Each joint sensor in our robot is a round circuit board, 34 mm across, screwed flat against an aluminium cover. Its back has tracks and vias, so something must keep them off the metal. That is this part's whole job.

Two M2 screws hold the board, on a 19 mm circle about its centre, opposite each other; they pass through your part into the cover. The tightest recess is 37 mm across. You may use up to 1 mm of height between board and cover. The board runs on 5 V, indoors, beside a warm motor. We need 23 a year.

At 5 V any unbroken plastic film insulates well enough, so handling and flatness decide the thickness. I take 0.5 mm PET sheet: stiff enough to lie flat under two screws, and half the height allowed.

The disc is 34 mm across, like the board, so no track reaches past it, and it has 1.5 mm of play all round in the tightest recess. The two holes are 2.4 mm, which lets M2 screws pass without lining the sheet up exactly. It needs no fixing of its own, because the board's screws clamp it.

Laser cutting makes outline and holes in one pass, and 23 discs don't pay for a punch.

The model, in OpenSCAD:

```openscad
// Encoder insulator. Keeps the board's tracks and vias off the metal behind it.

$fn = 96;

CLEAR_2 = 2.4;
ENCODER_D = 34;
ENCODER_PCD = 19;
INSULATOR_T = 0.5;
eps = 0.01;

// Places for holes on a bolt circle.
module bolt_circle(pcd, n, start = 0) {
    for (k = [0 : n - 1])
        rotate([0, 0, start + k * 360 / n])
            translate([pcd / 2, 0, 0])
                children();
}

module encoder_holes() {
    bolt_circle(ENCODER_PCD, 2, 90)
        children();
}

difference() {
    cylinder(d = ENCODER_D, h = INSULATOR_T);
    encoder_holes()
        translate([0, 0, -eps])
            cylinder(d = CLEAR_2, h = INSULATOR_T + 2 * eps);
}
```
